- Purpose: keeps hands, rain and spilt fuel off the generator of a mower. The operator also lays the 0.5 kg transmitter on it.
- Datum: the generator's axis, on the steel plate that it stands on; x to the rear.
- Generator: 120 mm across, 172 mm high to its terminals, whose leads need 25 mm more. Its feet reach from x -66 to 61 and y ±88. As its belt wears, it is moved back by up to 25 mm, and its leads leave at the back.
- The fuel tank's rear side is at x -81.
- The travel motors end at y ±124.
- Plate: M6 threads at x -43 and 61, y ±108, for screws from above.
- Cooling: at least 100 cm² of openings.
- The cover comes off whenever the belt is tightened.
- 400 a year.

The generator moves back and its leads leave there, so the back stays open, and a hand can still reach the housing from there. The front faces the fuel tank and stays closed. That leaves a front wall, two sides and a roof, all folded from one blank of 1.5 mm DC01 and powder-coated. No welding is needed.

The front wall stands at x -72, between the generator's feet and the tank. The sides stand at y ±95, and their feet fold outward to ±119, just inside the motors' ends. Four screws there are easy to reach from above.

The roof is 206 mm above the plate, which leaves 32 mm for the leads above the terminals. It folds down last and lies half a millimetre over the sides' edges, so they carry it when something is laid on top. The sides end at x 78, but the housing reaches x 85 once the generator is fully back, so a roof that ended with them would leave 7 mm of it in the rain. The roof alone therefore runs on by 15 mm, to x 93; the electrical box behind it begins at x 115.

Each side has 16 upright slots of 64 x 6 mm, 60 cm² in all. Both together give 120 cm², besides the open back, and 6 mm is too narrow for a finger.

CAD program (CadQuery, mm):

```python
"""Generator cover. The roof folds down last and lies over the edges of the sides.

Drawn in the machine's coordinates: the generator's axis is at x 208, y 0, and the plate's top at z 247.
"""

import cadquery as cq

SIDES = (-1, 1)  # left, right
WELD_PLAY = 0.5
SKIN_T = 1.5
CUT_NOW = 135
DECK_TOP = CUT_NOW + 65
BRIDGE_H = 47
BRIDGE_TOP = DECK_TOP + BRIDGE_H
COVER_HALF, COVER_TOP, COVER_FRONT, COVER_BACK, COVER_FOOT = 95, 453, 136, 286, 24
ROOF_BACK = COVER_BACK + 15  # 8 past the housing when the generator is fully back
COVER_SCREWS = [(x, side * (COVER_HALF + 13)) for x in (165, 269) for side in SIDES]


def angle(plane, corner, end, t):
    """The L section of a folded sheet, its outer corner at corner and its legs reaching to end."""
    (x, y), (u, v) = corner, end
    dx, dy = (t if u > x else -t), (t if v > y else -t)
    return plane.polyline([(x, y), (u, y), (u, y + dy), (x + dx, y + dy), (x + dx, v), (x, v)]).close()


t, low, high, notch = SKIN_T, BRIDGE_TOP + 2 * SKIN_T, COVER_TOP - 3 * SKIN_T, COVER_FRONT + 12

# front and sides, folded from one sheet
inside = (
    cq.Workplane("XY", origin=(COVER_FRONT + t, 0, low))
    .box(COVER_BACK - COVER_FRONT, 2 * (COVER_HALF - t), high - low, centered=(False, True, False))
    .edges("|Z and <X")
    .fillet(t)
)
cover = (
    cq.Workplane("XY", origin=(COVER_FRONT, 0, low))
    .box(COVER_BACK - COVER_FRONT, 2 * COVER_HALF, high - low, centered=(False, True, False))
    .edges("|Z and <X")
    .fillet(2 * t)
    .cut(inside)
)

# roof, with its lip over the front
lip = (
    angle(cq.Workplane("XZ"), (COVER_FRONT, COVER_TOP), (ROOF_BACK, high - 5), t)
    .extrude(COVER_HALF - 3 * t, both=True)
    .edges("|Y and <X and >Z")
    .fillet(2 * t)
    .edges("|Y")
    .edges(cq.selectors.NearestToPointSelector((COVER_FRONT + t, 0, COVER_TOP - t)))
    .fillet(t)
)
roof = cq.Workplane("XY", origin=(notch, 0, COVER_TOP - t)).box(
    ROOF_BACK - notch, 2 * COVER_HALF, t, centered=(False, True, False)
)
cover = cover.union(lip).union(roof)

# upper edges of the sides
for side in SIDES:
    edge = cq.Workplane("XY", origin=(notch, side * (COVER_HALF - t / 2), high)).box(
        COVER_BACK - notch, t, 2 * t - WELD_PLAY, centered=(False, True, False)
    )
    cover = cover.union(edge)

# feet
foot = (
    angle(
        cq.Workplane("YZ", origin=(notch, 0, 0)),
        (COVER_HALF - t, BRIDGE_TOP),
        (COVER_HALF + COVER_FOOT, low + 5),
        t,
    )
    .extrude(COVER_BACK - notch)
    .edges("|X and <Y and <Z")
    .fillet(2 * t)
    .edges("|X")
    .edges(cq.selectors.NearestToPointSelector(((notch + COVER_BACK) / 2, COVER_HALF, BRIDGE_TOP + t)))
    .fillet(t)
)
cover = cover.union(foot).union(foot.mirror("XZ"))

# air slots through both sides
slots = (
    cq.Workplane("XZ", origin=((COVER_FRONT + COVER_BACK) / 2, 0, (BRIDGE_TOP + COVER_TOP) / 2))
    .rarray(16, 84, 8, 2)
    .slot2D(64, 6, 90)
    .extrude(COVER_HALF, both=True)
)
screws = (
    cq.Workplane("XY", origin=(0, 0, BRIDGE_TOP))
    .pushPoints(COVER_SCREWS)
    .circle(3.3)
    .extrude(SKIN_T)
)

result = cover.cut(slots).cut(screws)
```
